Under each rear motor of a spraying drone hangs an atomiser. You are designing the leg between its pivot and its motor housing.

Datum is the pivot, with z along the leg and x outboard.

- Pivot: an M5 bolt between cheeks 32.7 mm apart, with a 1.2 mm washer on each side. A flat roof is 27 mm above it.
- The leg hangs 6° inboard at work and swings 82° further inboard to stow. It must stop itself at both ends.
- Housing: 58 mm round, top face at z = -151, four M3 threads on a 25 mm radius. Its 38 mm motor stands 8 mm proud, with a 4 mm lead on top that has to get out.
- Liquid at 2 bar, 10 litres a minute, comes from a valve with an M10 × 1 thread, 20 long, and goes on by hose, 9 mm bore and 12 mm outside, to a tail at x = 37, z = -164.

The atomiser weighs about 0.5 kg. Pesticide everywhere; 800 a year.

One moulding can be leg, stops and liquid pipe together, which saves joints that could leak. PA6-GF30 is stiff enough, and 800 a year justify a mould.

The shank is a hollow section, 34 × 30 mm, with walls of 2 to 3 mm. It flares to 62 mm at the foot, so one core draws out downward and leaves room for the motor. Four outside pockets give the M3 heads a 4 mm seat. Each ends inward in a half round of 3.3 mm radius about its screw, and the core leaves at least 1.5 mm of wall all round it, 1.1 mm clear of the motor. Square inner corners would lie 20.3 mm from the axis, and the same wall would run 0.2 mm into the motor. The lead leaves by a 7 mm hole, 32 mm under the pivot.

At 30 mm wide, the head and its washers leave 0.3 mm between the cheeks. Two lobes reach 31 mm from the pivot, further than the roof. One meets it at work, the other when stowed.

The pipe runs beside the shank at x = 28. Its bore tapers from 7 to 5.8 mm for its core. The valve's thread is cut at the top, and a plain 9.5 mm spigot below takes the hose. To pass the flare, the hose must be out at x = 37 by z = -140. The spigot ends 36 mm above that, which bends the hose to a radius of 38 mm; it should have three diameters, 36 mm. A spigot that ended 10 mm lower would leave only 21 mm.

The part in CadQuery (millimetres):

```python
"""Stalk."""

import math
import cadquery as cq

STALK_Z, STALK_HANG, STALK_FOLD = -68, 6, 82  # pivot under the axis of the drone's arm; the stalk's angle at work; its swing inboard
CLEAR = {3: 3.4, 4: 4.5, 5: 5.5, 6: 6.6}  # clearance holes
CLAMP_LUG_Z = -36
BRACKET_ROOF = 5
STALK_SECTION = [(17, 0), (16.5, 9), (11, 15)]
STALK_HEAD_R, STALK_LOBE, STALK_TOP, STALK_WALL = 17, (27, 4), -18, 2.4
FLARE_Z, FLARE_D = (-116, -141, -151), 62
STALK_SCREW_R, STALK_WASHER = 25, (5.3, 15, 1.2)
POCKET_R, POCKET_WALL = 3.3, 1.5  # the screws' pockets: the half round about each screw; the wall that the core leaves round it
PIPE_X, PIPE_D, PIPE_BORE, PIPE_Z = 28, 12.5, 7, (-46, -94, -104)  # it ends high enough for the hose to bend round the flare
BARB_D = 9
DRAFT = math.tan(math.radians(0.6))


def sin(angle):
    return math.sin(math.radians(angle))


def cos(angle):
    return math.cos(math.radians(angle))


def polar(r, angle):
    return r * cos(angle), r * sin(angle)


def ring_of(r, count, start=0):
    return [polar(r, start + 360 * k / count) for k in range(count)]


def both_sides(half):
    """A closed outline from its half on the +y side."""
    return [*half, *[(x, -y) for x, y in reversed(half) if y]]


def belt(workplane, rounds):
    """The outline of a belt that runs anticlockwise round circles (centre, radius)."""
    outs = []
    for (a, ra), (b, rb) in zip(rounds, [*rounds[1:], rounds[0]]):
        dx, dy = b[0] - a[0], b[1] - a[1]
        outs.append(math.degrees(math.atan2(dy, dx) - math.acos((ra - rb) / math.hypot(dx, dy))))

    def at(k, angle):
        (x, y), r = rounds[k]
        dx, dy = polar(r, angle)
        return x + dx, y + dy

    path = workplane.moveTo(*at(-1, outs[-1]))
    for k, out in enumerate(outs):
        before = outs[k - 1]
        middle = before + (out - before) % 360 / 2
        path = path.lineTo(*at(k, before)).threePointArc(at(k, middle), at(k, out))
    return path.close()


BRACKET_TOP = CLAMP_LUG_Z - STALK_Z
BRACKET_UNDER = BRACKET_TOP - BRACKET_ROOF
LOBE_MEETS = math.degrees(math.acos((BRACKET_UNDER - STALK_LOBE[1]) / STALK_LOBE[0]))
LOBES = [polar(STALK_LOBE[0], 90 + STALK_HANG + a) for a in (-LOBE_MEETS, LOBE_MEETS + STALK_FOLD)]
STALK_SCREWS = ring_of(STALK_SCREW_R, 4, 45)
STALK_FLANGE = FLARE_Z[2] + 4  # under the heads of its screws
STALK_HALF = STALK_SECTION[-1][1]
FITTING_D, FITTING_PITCH, FITTING_L = 10, 1, 21.5
LEAD_PORT = (STALK_TOP - 14, 7)  # the motor's lead goes in here


def stalk_section(inset):
    half = [(x - inset, y - inset * y / STALK_HALF) for x, y in STALK_SECTION]
    return both_sides([*half, *[(-x, y) for x, y in reversed(half)]])


def stalk_flare(inset):
    top, knee, low = FLARE_Z
    corner = (FLARE_D / 2 - inset - 0.3 * bool(inset), knee + 6 - inset / 2)
    points = [
        (0, top + 3 - inset),
        (STALK_HALF - 3 - inset / 2, top + 3 - inset),
        corner,
        (FLARE_D / 2 - inset, low - inset),
        (0, low - inset),
    ]
    profile = (
        cq.Sketch()
        .polygon([*points, points[0]])
        .vertices(cq.selectors.NearestToPointSelector((*corner, 0)))
        .fillet(14 - inset)
    )
    return cq.Workplane("XZ").placeSketch(profile).revolve(360, (0, 0, 0), (0, 1, 0))


def pocket_plan(x, y, z, r, spread):
    """A half round about a screw, which widens outward: the plan of its pocket, or of what the core leaves round that."""
    return belt(
        cq.Workplane("XY", origin=(0, 0, z)),
        [((x, y), r), ((x, math.copysign(FLARE_D, y)), r + spread)],
    )


def stalk_room():
    """The core that draws out through the foot."""
    room = stalk_flare(STALK_WALL)
    r = POCKET_R + POCKET_WALL
    for x, y in STALK_SCREWS:
        low = pocket_plan(x, y, FLARE_Z[2] - 3, r, 8).val()
        high = pocket_plan(x, y, FLARE_Z[0] + 2, r + 0.4, 8).val()
        room = room.cut(cq.Solid.makeLoft([low, high]))
    shank = (
        cq.Workplane("XY", origin=(0, 0, FLARE_Z[1]))
        .polyline(stalk_section(STALK_WALL - 0.4))
        .close()
        .extrude(STALK_TOP - 3 - FLARE_Z[1], taper=0.55)
    )
    return room.union(shank)


def stalk_head(inset, start, end):
    """The drafted block round the pivot: a belt round its hub, its two lobes and the top of the shank."""
    rounds = [
        ((STALK_SECTION[-1][0], STALK_TOP), STALK_LOBE[1]),
        ((0, 0), STALK_HEAD_R),
        (LOBES[0], STALK_LOBE[1]),
        (LOBES[1], STALK_LOBE[1]),
        ((-STALK_SECTION[-1][0], STALK_TOP), STALK_LOBE[1]),
    ]
    wires = [
        belt(cq.Workplane("XZ", origin=(0, y, 0)), [(centre, r - i) for centre, r in rounds]).val()
        for y, i in ((start, inset), (end, inset + abs(end - start) * DRAFT))
    ]
    return cq.Workplane(obj=cq.Solid.makeLoft(wires))


def stalk_blank():
    """The stalk as it is moulded."""
    top, low, tail = PIPE_Z
    stalk = (
        cq.Workplane("XY", origin=(0, 0, -6))
        .polyline(stalk_section(0))
        .close()
        .extrude(FLARE_Z[1] + 6)
        .union(stalk_flare(0))
    )
    head = stalk_head(0, 0, -STALK_HALF)
    stalk = stalk.union(head).union(head.mirror("XZ"))

    pipe = cq.Workplane("XY", origin=(PIPE_X, 0, top))
    stalk = stalk.union(pipe.circle(PIPE_D / 2).extrude(low - top))
    stalk = stalk.union(pipe.circle((PIPE_D + 3) / 2).extrude(-(FITTING_L + 3)))
    stalk = stalk.union(
        cq.Workplane("XY", origin=(PIPE_X, 0, low)).circle((BARB_D + 0.5) / 2).extrude(tail - low)
    )
    web_x = STALK_SECTION[0][0] - 1
    stalk = stalk.union(
        cq.Workplane("XY")
        .box(PIPE_X - web_x, 2.6, top - low - 2)
        .translate(((PIPE_X + web_x) / 2, 0, (top + low) / 2))
    )

    face = -(STALK_HALF + 1)
    recess = stalk_head(STALK_WALL, face, face + STALK_HALF - 0.5).cut(
        cq.Workplane(
            obj=cq.Solid.makeCone(
                (STALK_WASHER[1] - 1) / 2,
                STALK_WASHER[1] / 2,
                STALK_HALF,
                cq.Vector(0, face, 0),
                cq.Vector(0, 1, 0),
            )
        )
    )
    stalk = stalk.cut(recess).cut(recess.mirror("XZ"))

    for x, y in STALK_SCREWS:
        side = math.copysign(1, y)
        near, far = abs(y) - 4, 2 * FLARE_D
        seat = (
            cq.Workplane("YZ", origin=(x, 0, 0))
            .polyline(
                [
                    (side * near, STALK_FLANGE),
                    (side * far, STALK_FLANGE - (far - near) * DRAFT),  # the seat's draft
                    (side * far, 0),
                    (side * near, 0),
                ]
            )
            .close()
            .extrude(6, both=True)
        )
        pocket = pocket_plan(x, y, FLARE_Z[2], POCKET_R, 0.5).extrude(FLARE_Z[0] - FLARE_Z[2])
        stalk = stalk.cut(pocket.intersect(seat))

    stalk = stalk.cut(stalk_room())
    bore = cq.Solid.makeCone(
        PIPE_BORE / 2,
        (PIPE_BORE - 1.2) / 2,
        top - tail,
        cq.Vector(PIPE_X, 0, top),
        cq.Vector(0, 0, -1),
    )
    stalk = stalk.cut(cq.Workplane(obj=bore))
    stalk = stalk.cut(cq.Workplane("XZ").circle(5.2 / 2).extrude(STALK_HALF, both=True))
    stalk = stalk.cut(
        cq.Workplane("XZ", origin=(0, 0, LEAD_PORT[0])).circle(LEAD_PORT[1] / 2).extrude(STALK_HALF)
    )
    return stalk.cut(
        cq.Workplane("XY", origin=(0, 0, STALK_FLANGE))
        .pushPoints(STALK_SCREWS)
        .circle(CLEAR[3] / 2)
        .extrude(-4)
    )


fitting = cq.Workplane("XY", origin=(PIPE_X, 0, PIPE_Z[0]))
result = (
    stalk_blank()
    .cut(fitting.circle(FITTING_D / 2).extrude(-FITTING_L))
    .cut(fitting.circle((FITTING_D - FITTING_PITCH) / 2).extrude(-(FITTING_L + 2 * FITTING_PITCH)))
)
```
